- Carries and drives a sewing bobbin on top of a winder at up to 5,000 rpm.
- Datum: the winder's top face, on the motor's axis.
- Motor shaft: 3.17 mm, with a flat 1.1 mm from its axis, ending at +3.1 mm. The motor's spigot ends at -7.4 mm.
- The opening round it is 15.5 mm wide, below a recess 39 mm across and 2.4 mm deep.
- Bobbins have a 6 mm bore, are 9 to 10.5 mm high and must rest at +5.2 mm.
- A bowed leaf spring, 0.4 x 2.3 mm and 16 mm long, lies inside. Its crest presses the bore 6.6 mm above the bobbin's seat, and its heels need a wall to bear on.
- Torque 20 N mm; push 15 N down.
- It must come off from above, without opening the winder.
- 20,000 a year.

Bore and pin must run true to each other, so I turn the spindle from C360 brass, which cuts freely, and ream it in the same collet. Nickel plating covers the brass.

The pin is 5.9 mm for the 6 mm bore and 16 mm long, so even a 10.5 mm bobbin leaves 5.5 mm showing. Its end is rounded to 1.6 mm to find the bore. A 12.5 mm collar, 11 mm high, carries the bobbin and clears the opening by 1.5 mm.

The 3.2 mm shaft bore is 8.9 mm deep and ends on the shaft's tip, which sets the height. An M3 set screw meets the flat 7.2 mm up the collar. That is 1.4 mm above the winder's top, where a key reaches it.

A 2.8 mm hole runs on up the pin for the leaf, with a window 2.5 × 12.5 mm for its crest. The shaft's end closes the hole below, so the leaf is trapped.

The part in OpenSCAD (millimetres):

```openscad
// Spindle. It stands on z = 0, the collar's underside, 5.8 mm below the winder's top face.
// HEIGHT, RECESS_Z, MOTOR_Z, SEAT_Z and SPINDLE_Z are heights above the winder's underside.

$fn = 96;

HEIGHT = 74;
SHAFT_L = 14.5;
RECESS_DEPTH = 2.4;
CUP_H = 9;
RECESS_Z = HEIGHT - RECESS_DEPTH;
MOTOR_Z = RECESS_Z - CUP_H;
COLLAR_D = 12.5;
COLLAR_H = 11;
PIN_D = 5.9;
PIN_H = 16;
TIP_R = 1.6;
COLLAR_CHAMFER = 0.3;
SEAT_Z = HEIGHT + 5.2;
SPINDLE_Z = SEAT_Z - COLLAR_H;
SPINDLE_BORE = 3.2;
BORE_DEPTH = MOTOR_Z + SHAFT_L - SPINDLE_Z;  // it seats on the shaft's end
SET_SCREW_Z = 7.2;
GRIP_HOLE = 2.8;
GRIP_HOLE_END = 25.6;
SLOT_W = 2.5;
SLOT_FROM = 12.5;
SLOT_TO = 22.5;
eps = 0.01;

module body() {
    r = COLLAR_D / 2;
    c = COLLAR_CHAMFER;
    top = COLLAR_H + PIN_H;
    rotate_extrude()
        polygon(concat(
            [[0, 0], [r - c, 0], [r, c], [r, COLLAR_H - c], [r - c, COLLAR_H], [PIN_D / 2, COLLAR_H]],
            [for (i = [0 : 24])
                let (a = i * 90 / 24)
                [PIN_D / 2 - TIP_R + TIP_R * cos(a), top - TIP_R + TIP_R * sin(a)]],
            [[0, top]]
        ));
}

difference() {
    body();

    translate([0, 0, -eps])
        cylinder(d = SPINDLE_BORE, h = BORE_DEPTH + eps);

    translate([0, 0, SET_SCREW_Z])
        rotate([90, 0, 90])
            cylinder(r = 1.5, h = COLLAR_D);  // M3

    // Hole and window for the grip spring
    translate([0, 0, -eps])
        cylinder(d = GRIP_HOLE, h = GRIP_HOLE_END + eps);
    hull()
        for (z = [SLOT_FROM, SLOT_TO])
            translate([0, 0, z])
                rotate([-90, 0, 0])
                    cylinder(d = SLOT_W, h = PIN_D);
}
```
